A laboratory worker sets a dispenser's dose by sliding this pointer along a scale and tightening a knob on it. In mm, from the axis of the knob's stud and the sleeve's flat outer face:
- Sleeve: flat 16.5 wide, wall 2 thick, with an upright slot 4.7 wide. At the largest dose, the slot ends 6.6 below the axis and stops the pointer there.
- Scale: ticks 0.4 high start 8.65 left of the axis, 1.26 apart.
- Volume stop behind the wall: its Ø4.5 stud comes out through the slot. A blade 2 wide joins it inside the slot, from 2.25 below to 9.5 above the axis.
- Knob: Ø11, bearing 3.5 in front of the flat. A blow on the stop adds up to 42 N.
- The clamping force must go into the sleeve, not the track behind it.
- Splashes and steam at 121 °C.
- 20,000 a year.

The pointer has to show the dose, guide itself and pass the knob's force to the sleeve. One PP moulding does all three, and PP stands splashes and steam.

A 13 mm round body lies on the flat and carries the knob 3.5 mm out. Under the knob, 42 N on a face of about 78 mm² adds only 0.5 MPa. The tip reaches 9 mm to the left, just over the start of the ticks.

A key 4.5 mm wide and 13 mm long runs in the slot. Its length keeps the tip true: with 0.2 mm of total play, the tip strays about 0.2 / 12 × 9 = 0.15 mm. The key's lower end also stops the pointer at the largest dose.

The key is 1.7 mm deep in a 2 mm wall, so it never touches the track. Its upper half is forked, 2.2 mm wide, to let the stop's blade through.

CAD program (FreeCAD, mm):

```python
"""Pointer. Built along z from the sleeve's flat."""

import FreeCAD as App
import Part
from FreeCAD import Vector

PLAY = 0.2
STOP_UP, KEY_DOWN = 9.5, 6.5
FLAT_AT = 18.5
SLOT_W = 4.7
TRACK_SLOT = 2.2
STUD_D = 4.5
POINTER_D = 13
POINTER_TOP = 22
KNOB_D = 11

DISC_T = 1.2
KEY_T = 1.7
TOP = POINTER_TOP - FLAT_AT

disc = Part.makeCylinder(POINTER_D / 2, DISC_T)
cone = Part.makeCone(POINTER_D / 2, (KNOB_D + 0.8) / 2, TOP - DISC_T, Vector(0, 0, DISC_T))
# half a turn puts the seams on the tip's side
body = disc.fuse(cone).rotated(Vector(0, 0, 0), Vector(0, 0, 1), 180)

corners = [(-4.2, -4.6), (-4.2, 4.6), (-9, 0.3), (-9, -0.3)]
outline = Part.makePolygon([Vector(x, y, 0) for x, y in corners + corners[:1]])
tip = Part.Face(outline).extrude(Vector(0, 0, DISC_T))
body = body.fuse(tip).removeSplitter()

# key in the sleeve's slot, forked round the stop's blade
key_w = SLOT_W - PLAY
key = Part.makeBox(key_w, 2 * KEY_DOWN, KEY_T, Vector(-key_w / 2, -KEY_DOWN, -KEY_T))
key = key.makeFillet(0.5, [e for e in key.Edges if e.BoundBox.ZLength > KEY_T / 2])
gap = STUD_D + 0.6
key = key.cut(Part.makeBox(SLOT_W, gap, KEY_T, Vector(-SLOT_W / 2, -gap / 2, -KEY_T)))
key = key.cut(Part.makeBox(TRACK_SLOT, STOP_UP, KEY_T, Vector(-TRACK_SLOT / 2, 0, -KEY_T)))
body = body.fuse(key).removeSplitter()

hole = Part.makeCylinder((STUD_D + PLAY) / 2, TOP + KEY_T + 2, Vector(0, 0, -KEY_T - 1))

result = body.cut(hole)
Part.show(result)
```
